- Plug-in right half of a drone's V-tail, carrying a movable rear surface and its servo.
- Datum: x from the nose, y along the panel from its root axis, z from the mid-plane.
- Section 10% thick, symmetrical. Root face y 45.2, leading edge x 1027, chord 206; at y 295, x 1119 and 139; tip y 366.
- Root: carbon spar 8 mm at x 1106, reaching y 190; pin 6 mm at x 1166, to y 78; latch pin 5 mm at x 1091, z 2, 12 mm deep; plug 12 × 5 mm at x 1136.
- Rear surface: y 60 to 308, hinge from x 1189 to 1223, ±25°, on a 2 mm wire 275 mm long from y 46.
- Servo 30 × 30 × 10 mm, its shaft parallel to the hinge and 62 mm ahead of it, its arm at y 138, under a cover 49 × 54 × 1 mm.
- Load: 25 N, 145 mm from the root.
- -20 to 45 °C; 100 a year.

Sockets, servo bay, hinge and aerofoil in one light piece call for sintered PA12; no mould is needed.

The wall is 0.9 mm. Root bending is 25 N × 145 mm = 3.6 N m. It goes into the carbon spar, whose 8.2 mm socket runs to y 190 and spreads the load over 145 mm of the panel. Ribs 1 mm thick at y 160, 220 and 280 hold the thin skin in shape.

Unsintered powder has to come out. Each rib has a 30 × 7 mm slot and a 6 mm hole, each outer bay a 14 mm port underneath with a recess for a closing disc, and the root a 9 mm hole.

A round cove clears the moving surface's nose by 0.7 mm, and a lug at y 184 supports the wire in the middle. The wire's blind hole runs 2 mm past its end, because nylon shrinks more than steel in the cold.

The model, in CadQuery:

```python
"""Right tail."""

import math
import cadquery as cq

BOND = 0.1
ROOT_GAP = 0.2
WIRE_D = 2
RUDDER_WIRE_ROOM = 2  # beyond the wire's free end, for the nylon tail to shrink in the cold
WALL = 0.9
TAIL_ROOT = 45
TAIL_ROWS = [(8, 1014, 216, 0), (TAIL_ROOT, 1027, 206, 0), (175, 1075, 171, 0), (295, 1119, 139, 0), (325, 1134, 127, 0),
             (345, 1153, 110, 0), (358, 1177, 87, 0), (364, 1205, 60, 0), (366, 1232, 33, 0)]
RUDDER_SPAN = (60, 308)
RUDDER_HINGE = (1189, 1223)
RUDDER_HORN_Y = 135
TAIL_RODS = [(1106, 8, 190), (1166, 6, 78)]  # x, diameter, outer end
TAIL_PLUG_X = 1136
TAIL_RIBS, TAIL_RIB_SLOT = (160, 220, 280), (30, 7)
TAIL_PORTS, PORT_SHARE, PORT_D, PORT_PLUG = (190, 250, 308), 0.45, 14, (18, 1)  # powder leaves each outer bay by a port underneath, which a disc then closes
TAIL_LATCH = (1091, 2)
PIN_D = 5
PIN_ROOT = 12
SERVO_X = -62
SERVO_Z = -1
SERVO_LUGS, SERVO_LUG_Y = (-11.5, 25.5), -25.5
COVER, COVER_AT, COVER_T = (49, 54), (-55, -21.5), 1
COVER_SCREWS = [(12, -23), (12, 23)]
SMALL_PLUG = (12, 5, 11)
EAR_OUT, EAR_R, EAR_DEPTH, PLUG_PLAY = 3, 2.6, (6.5, 8), 0.5  # a plug is screwed by two ears, and floats in its pocket
SERVO_SOCKET = (7, 0, -34)
PILOT_D = 1.7  # for the 2.2 thread-forming screws


def smooth(rows, at):
    """The row at a station, on curves that pass through the given rows and never overshoot them."""
    stations = [r[0] for r in rows]
    k = min(max(sum(s <= at for s in stations) - 1, 0), len(rows) - 2)

    def rate(i):
        return [(b - a) / (stations[i + 1] - stations[i]) for a, b in zip(rows[i][1:], rows[i + 1][1:])]

    def slope(i):
        if i in (0, len(rows) - 1):
            return rate(max(i - 1, 0))
        return [2 * p * q / (p + q) if p * q > 0 else 0 for p, q in zip(rate(i - 1), rate(i))]

    h = stations[k + 1] - stations[k]
    t = (at - stations[k]) / h
    return [(1 + 2 * t) * (1 - t) ** 2 * a + t * (1 - t) ** 2 * h * p + t * t * (3 - 2 * t) * b + t * t * (t - 1) * h * q
            for a, b, p, q in zip(rows[k][1:], rows[k + 1][1:], slope(k), slope(k + 1))]


def steps(start, end, count):
    return [start + (end - start) * k / count for k in range(count + 1)]


def curve(points):
    return cq.Edge.makeSpline(points, parameters=[float(k) for k in range(len(points))])


def closed(edge):
    """A curve closed by a straight line."""
    return cq.Wire.assembleEdges([edge, cq.Edge.makeLine(edge.endPoint(), edge.startPoint())])


class Panel:
    """A flying surface along y with a NACA four-digit section; rows are (y, leading edge, chord, rise)."""

    def __init__(self, rows, thickness, edge=2.2):
        self.rows, self.thickness, self.edge = rows, thickness, edge

    def point(self, y, v, depth=0.0):
        """v runs from -1 at the lower trailing edge round the nose to 1; its square is the share of the chord."""
        lead, chord, rise = smooth(self.rows, y)
        u = v * v
        half = 5 * self.thickness * chord * (0.2969 * abs(v) - 0.126 * u - 0.3516 * u ** 2 + 0.2843 * u ** 3 - 0.1036 * u ** 4) + u * self.edge / 2
        if depth:
            half -= depth * math.tanh(half / (1.5 * depth))
        return cq.Vector(lead + u * chord + 1.2 * depth * (1 - u) ** 6, y, rise + math.copysign(half, v))

    def share(self, x, y):
        lead, chord, _ = smooth(self.rows, y)
        return (x - lead) / chord

    def over(self, x, y, side, depth=0.0):
        """The point of the upper (1) or lower (-1) surface at x, y."""
        return self.point(y, side * math.sqrt(self.share(x, y)), depth)

    def middle(self, y, share):
        return (self.point(y, math.sqrt(share)) + self.point(y, -math.sqrt(share))) * 0.5

    def section(self, y, depth=0.0, share=1.0):
        return closed(curve([self.point(y, v * math.sqrt(share), depth) for v in steps(-1, 1, 36)]))

    def body(self, stations, depth=0.0, share=lambda y: 1.0):
        return cq.Workplane(obj=cq.Solid.makeLoft([self.section(y, depth, share(y)) for y in stations]))


TAIL = Panel(TAIL_ROWS, 0.10, edge=1.2)  # NACA 0010


def frame(origin, x, z):
    return cq.Location(cq.Plane(origin, x, z))


def pos(x=0, y=0, z=0):
    return cq.Location(cq.Vector(x, y, z))


def spot(place, x=0, y=0, z=0):
    return cq.Vector(*(place * pos(x, y, z)).toTuple()[0])


def way(place, x, y, z):
    return spot(place, x, y, z) - spot(place)


# turn a piece's z downward or outboard
DOWN = cq.Location(cq.Vector(0, 0, 0), cq.Vector(1, 0, 0), 180)
OUT = cq.Location(cq.Vector(0, 0, 0), cq.Vector(1, 0, 0), -90)
TAIL_SOCKET_AT = pos(TAIL_PLUG_X, TAIL_ROOT, 0) * OUT
MATING = pos(0, 0, ROOT_GAP) * DOWN


def across(x, z=0):
    return pos(x, 0, z) * OUT


def tail_port(y):
    """On the tail's underside, with z outward."""
    x = TAIL.middle(y, PORT_SHARE).x
    mid, front, back, inner, outer = (TAIL.over(x + dx, y + dy, -1) for dx, dy in ((0, 0), (-5, 0), (5, 0), (0, -5), (0, 5)))
    return frame(mid, back - front, (outer - inner).cross(back - front))


def ear_places(size, place, depth):
    """The two screws of a plug, that far behind its face."""
    return [place * pos(x, 0, -depth) for x in (-size[0] / 2 - EAR_OUT, size[0] / 2 + EAR_OUT)]


class Control:
    """A hinged surface with its servo and linkage. Its own place has x aft, y along the hinge and the ball links at y = 0."""

    def __init__(self, panel, span, hinge, horn_y):
        self.panel, self.span = panel, span
        self.ends = [panel.middle(y, panel.share(x, y)) for x, y in zip(hinge, span)]
        self.axis = (self.ends[1] - self.ends[0]).normalized()
        aft = self.axis.cross(cq.Vector(0, 0, 1)).normalized()
        self.place = frame(self.hinge(horn_y), aft, aft.cross(self.axis))
        self.lug_screws = [self.place * pos(SERVO_X + x, SERVO_LUG_Y, SERVO_Z - 1) * DOWN for x in SERVO_LUGS]
        # the cover's seat lies flat in the lower skin
        under = [spot(self.place, COVER_AT[0] + dx, COVER_AT[1] + dy) for dx, dy in ((0, 0), (-15, 0), (15, 0), (0, -15), (0, 15))]
        mid, front, back, inner, outer = (panel.over(p.x, p.y, -1, COVER_T + 0.4) for p in under)
        self.seat = frame(mid, back - front, (back - front).cross(outer - inner))
        self.cover_screws = [self.seat * pos(x, y, -COVER_T) * DOWN for x, y in COVER_SCREWS]

    def hinge(self, y):
        return self.ends[0] + self.axis * ((y - self.span[0]) / self.axis.y)

    def radius(self, y):
        hinge = self.hinge(y)
        return 0.97 * (self.panel.over(hinge.x, y, 1).z - hinge.z)

    def wire(self, start):
        return frame(self.hinge(start), way(self.place, 1, 0, 0), self.axis)


RUDDER = Control(TAIL, RUDDER_SPAN, RUDDER_HINGE, RUDDER_HORN_Y)
RUDDER_WIRE = (46, 275)
RUDDER_LUG_Y = sum(RUDDER_SPAN) / 2
HERE = pos()


def workplane(place):
    return cq.Workplane(cq.Plane(spot(place), way(place, 1, 0, 0), way(place, 0, 0, 1)))


def bar(x, y, z, place=HERE):
    """A box between two values of each coordinate."""
    return workplane(place * pos(x[0], y[0], z[0])).box(x[1] - x[0], y[1] - y[0], z[1] - z[0], centered=False)


def peg(diameter, start, end, place=HERE):
    """A cylinder along the place's z."""
    return workplane(place * pos(0, 0, start)).circle(diameter / 2).extrude(end - start)


def pad(length, width, corner, start, end, place=HERE):
    """A box with round corners, centred on the place's z."""
    outline = cq.Sketch().rect(length, width).vertices().fillet(corner)
    return workplane(place * pos(0, 0, start)).placeSketch(outline).extrude(end - start)


def plus_minus(half):
    return -half, half


def keyed(size, play, start, end, place=HERE):
    """A connector's body: two cut corners let it into its pocket one way only."""
    x, y, cut = size[0] / 2 + play, size[1] / 2 + play, size[1] / 4 + 0.6 * play
    outline = [(-x, -y), (x - cut, -y), (x, cut - y), (x, y - cut), (x - cut, y), (-x, y)]
    return workplane(place * pos(0, 0, start)).polyline(outline).close().extrude(end - start)


def ears(size, play, start, end, place=HERE):
    return pad(size[0] + 2 * (EAR_OUT + EAR_R + play), 2 * (EAR_R + play), EAR_R - 0.2, start, end, place)


def plug_block(size, place):
    """What a plug that is screwed from its face needs round it."""
    return bar(plus_minus(size[0] / 2 + 8), plus_minus(size[1] / 2 + 2), (-14.5, -0.5), place)


def plug_pocket(size, place):
    """The room for such a plug, and its pilot holes."""
    return [keyed(size, PLUG_PLAY, -size[2] - 6, 2, place), ears(size, PLUG_PLAY, -EAR_DEPTH[1], 2, place),
            *(peg(PILOT_D, -8, 1, at) for at in ear_places(size, place, EAR_DEPTH[1]))]


def servo_frame(control, below):
    """A ledge for the cover, with two screw bosses and two posts for the servo's lugs."""
    ledge = pad(COVER[0] + 5, COVER[1] + 5, 3, -below, 2.2, control.seat)
    bosses = [peg(5.6, 1, 6.5, control.seat * pos(x, y, 0)) for x, y in COVER_SCREWS]
    foot = (spot(control.seat) - spot(control.place)).dot(way(control.place, 0, 0, 1)) + 1.3
    posts = [bar((SERVO_X + a, SERVO_X + b), (SERVO_LUG_Y - 6, SERVO_LUG_Y + 6), (foot + rise, SERVO_Z + 6), control.place)
             for a, b, rise in ((-17.5, -8, -0.8), (22, 31.5, 0.6))]
    return [ledge, *bosses, *posts]


def servo_rooms(control):
    """The way in for the servo, its arm and its plug, and the pilot holes."""
    plug = SERVO_X + SERVO_SOCKET[0]
    return [bar((SERVO_X - 8.4, SERVO_X + 22.4), (-40, -2.5), (-14, SERVO_Z + 5.4), control.place),
            bar((SERVO_X - 14.6, SERVO_X + 28.6), (-40, -2.5), (-14, SERVO_Z + 1), control.place),
            bar((plug - 5, plug + 5), (-47.5, -39), (-14, SERVO_Z + 3), control.place),
            *(peg(PILOT_D, -7.2, 0, at) for at in control.lug_screws), *(peg(PILOT_D, -7.6, 0, at) for at in control.cover_screws)]


def make_right_tail():
    """A hollow panel with ribs, sockets for its two rods, a servo frame and a cove for the ruddervator."""
    root = TAIL_ROOT + ROOT_GAP
    start, end = RUDDER_SPAN
    stations = [*steps(root, 280, 10), 298, 313, 326, 337, 346, 353, 358.5, 362, 364.6, TAIL_ROWS[-1][0]]

    def to_cove(y):
        return TAIL.share(RUDDER.hinge(y).x - RUDDER.radius(min(y, end)) - 2, y)

    room = TAIL.body([root + 2.5, *stations[1:15]], WALL, to_cove)
    for y in TAIL_RIBS:
        rib = (
            bar((1000, 1260), (y, y + 1), (-12, 12))
            .cut(pad(*TAIL_RIB_SLOT, 3, 0, 400, across(TAIL.middle(y, PORT_SHARE).x)))
            .cut(peg(6, 0, 400, across(TAIL.middle(y, 0.12).x)))
        )
        room = room.cut(rib)
    for y in TAIL_PORTS:
        room = room.cut(peg(PORT_PLUG[0] + 3, -PORT_PLUG[1] - 1.3, 1, tail_port(y)))
    for x, diameter, outer in TAIL_RODS:
        room = room.cut(peg(diameter + 2.4, 0, outer + 1.5, across(x)))
        room = room.cut(bar((x - 0.6, x + 0.6), (0, outer), (-12, 12)))
    room = room.cut(peg(PIN_D + 5, 0, root + PIN_ROOT + 1.5, across(*TAIL_LATCH)))
    room = room.cut(plug_block(SMALL_PLUG, TAIL_SOCKET_AT * MATING))
    for piece in servo_frame(RUDDER, 3):
        room = room.cut(piece)

    first, last = (RUDDER.hinge(y) for y in (start - 1.4, end + 1.4))
    cove = cq.Solid.makeLoft([cq.Wire.makeCircle(RUDDER.radius(p.y) + 0.7, p, cq.Vector(0, 1, 0)) for p in (first, last)])
    lug = RUDDER.wire(RUDDER_LUG_Y)
    bay = (
        cq.Workplane("XY", origin=(0, 0, -12))
        .polyline([(first.x - 3, first.y), (1280, first.y), (1280, last.y), (last.x - 3, last.y)])
        .close()
        .extrude(24)
        .union(cq.Workplane(obj=cove))
        .cut(peg(6.4, -1.5, 1.5, lug))
        .cut(bar((-9, 0), (-2.4, 2.4), (-1.5, 1.5), lug))
    )

    tail = (
        TAIL.body(stations)
        .cut(room)
        .cut(bay)
        .cut(pad(COVER[0] + 0.6, COVER[1] + 0.6, 2.8, -5, 0, RUDDER.seat))
    )
    for piece in servo_rooms(RUDDER):
        tail = tail.cut(piece)
    tail = tail.cut(peg(WIRE_D + 2 * BOND, -5, RUDDER_WIRE[1] + RUDDER_WIRE_ROOM, RUDDER.wire(RUDDER_WIRE[0])))
    for x, diameter, outer in TAIL_RODS:
        tail = tail.cut(peg(diameter + 2 * BOND, 0, outer, across(x)))
    tail = tail.cut(peg(PIN_D + 2 * BOND, 0, TAIL_ROOT + PIN_ROOT, across(*TAIL_LATCH)))
    for piece in plug_pocket(SMALL_PLUG, TAIL_SOCKET_AT * MATING):
        tail = tail.cut(piece)
    tail = tail.cut(peg(9, 0, root + 5, across(1064)))  # powder leaves by the root
    for at in map(tail_port, TAIL_PORTS):
        tail = tail.cut(peg(PORT_D, -4, 1, at)).cut(peg(PORT_PLUG[0] + 0.4, -PORT_PLUG[1] - BOND, 1, at))
    return tail


result = make_right_tail()
```
